Please design the floor under the plug in an RJ45 jack. It also keeps eight contact springs apart. Datum: x back from the jack's front, y from the middle, z up from its top face, on which the jack lies here, board side up.

The plug slides on the floor's surface at z 2.8. The springs sit at 1.02 pitch. Their hairpin noses start at x 2.7, are 0.65 wide and stand on the housing at z 0.75. Behind x 4.2 the arms are 0.49 wide, and a plug bends them down below the floor's surface. From x 8 back, the springs' bases run level at z 1.43–1.78.

The housing's channel begins at x 1.7. It is 9.9 wide from z 0.75, and 12.4 wide between z 1.25 and 2.85, with a roof outside the plug's width. A circuit board 0.8 thick lies at z 2.8 from x 11.5 back, with 0.8 holes at x 12.75, y ±4.35; the part must hold on to it. It is fitted after all soldering inside the jack. Stay ahead of x 14.5. 0–70 C, 2,000,000 a year.

No solder joint touches this part, so cheap PA6 V0 will do, moulded between two plates with every slot along the pull.

Eight slots, 0.57 wide, run right through its 2.05 thickness, so the springs can rest on the housing. Round the 0.65 noses they widen to 0.73. Full ribs between the hairpins would then be only 0.29 thick, so just short teeth, 0.83 long, part the noses. Behind them is one open pocket, and the ribs ramp up again from x 6.5 to 7.5. Two rails outside the springs carry the plug all the way.

A tie at the rear, with its top at z 1.2, joins the ribs 0.2 clear of the springs' bases. Ledges 12.14 wide run under the channel's roof and hold the block down.

Two six-sided pegs hold by corners that crush in the board's 0.8 holes. They are 0.88 over the corners and 0.76 over the flats, which leaves each corner 0.04 to crush. At 0.95 over the corners they would be 0.82 over the flats, so the whole peg would be too big and the corners would have no room to crush into. The 0.29 teeth are the risk in filling, and first shots must prove them.

CAD program (CadQuery, mm):

```python
"""Contact block."""

import cadquery as cq

FIT = 0.13  # room between two mouldings
CONTACT_PITCH = 1.02
FLOOR = 2.8
LIP_X, SLOT_W = 1.7, 0.57
CONTACT_YS = [(i - 3.5) * CONTACT_PITCH for i in range(8)]
EDGE = 0.15
BAY_X = 11.4
BED = 0.75
CHANNEL_Y = 6.2
CONTACT_W = 0.49
CONTACT_T = 0.35
CONTACT_R = 0.7
NOSE_X = 2.7
NOSE_W = 0.65
HAIRPIN_Z = BED + CONTACT_R + CONTACT_T
BLOCK_Y, LEDGE_X, BLOCK_LEAD_IN = 4.9, 6.8, 0.25
NOSE_SLOT_W, POCKET_X, RAMP_X = NOSE_W + SLOT_W - CONTACT_W, (3.4, 6.5), 7.5  # ribs between the hairpins would be too thin to fill
TIE_X, TIE_Z, BLOCK_END = 12.4, 1.2, 13.4  # joins the ribs under the contacts
PEG_D, PEG_H, PEGS = 0.88, 1, [(12.75, side * 4.35) for side in (-1, 1)]  # six-sided, for corners that crush in the inner board's 0.8 holes; above 0.92 the flats would be too wide too

# ledges that hold it down in the housing
ledges = (
    cq.Workplane("XY", origin=(LEDGE_X, 0, HAIRPIN_Z))
    .box(BAY_X - LEDGE_X, 2 * (CHANNEL_Y - FIT), FLOOR - HAIRPIN_Z, centered=(False, True, False))
    .faces("<X").edges(">Z").chamfer(BLOCK_LEAD_IN)
)
block = (
    cq.Workplane("XY", origin=(LIP_X + FIT, 0, BED))
    .box(BLOCK_END - LIP_X - FIT, 2 * BLOCK_Y, FLOOR - BED, centered=(False, True, False))
    .union(ledges)
    .faces("<X").edges().chamfer(BLOCK_LEAD_IN)
)

slot = (
    cq.Workplane("XZ")
    .polyline([
        (LIP_X, HAIRPIN_Z),
        (NOSE_X - FIT, HAIRPIN_Z),
        (NOSE_X - FIT, BED),
        (TIE_X, BED),
        (TIE_X, TIE_Z),
        (BLOCK_END, TIE_Z),
        (BLOCK_END, FLOOR),
        (LIP_X, FLOOR),
    ])
    .close()
    .extrude(SLOT_W / 2, both=True)
)
nose_slot = cq.Workplane("XY", origin=(NOSE_X - FIT, 0, BED)).box(
    POCKET_X[1] - NOSE_X + FIT, NOSE_SLOT_W, FLOOR - BED, centered=(False, True, False)
)
for y in CONTACT_YS:
    block = block.cut(slot.translate((0, y, 0))).cut(nose_slot.translate((0, y, 0)))

# short teeth part the contacts' noses, and the ribs ramp up behind them; the rails outside carry the plug all the way
pocket = (
    cq.Workplane("XZ")
    .polyline([
        (LIP_X, HAIRPIN_Z),
        (POCKET_X[0], HAIRPIN_Z),
        (POCKET_X[0], BED),
        (POCKET_X[1], BED),
        (POCKET_X[1], HAIRPIN_Z),
        (RAMP_X, FLOOR),
        (LIP_X, FLOOR),
    ])
    .close()
    .extrude(CONTACT_YS[-1], both=True)
)
pegs = cq.Workplane("XY", origin=(0, 0, FLOOR)).pushPoints(PEGS).polygon(6, PEG_D).extrude(PEG_H)
block = block.cut(pocket).union(pegs).faces(">Z").edges().chamfer(EDGE)

result = block
```
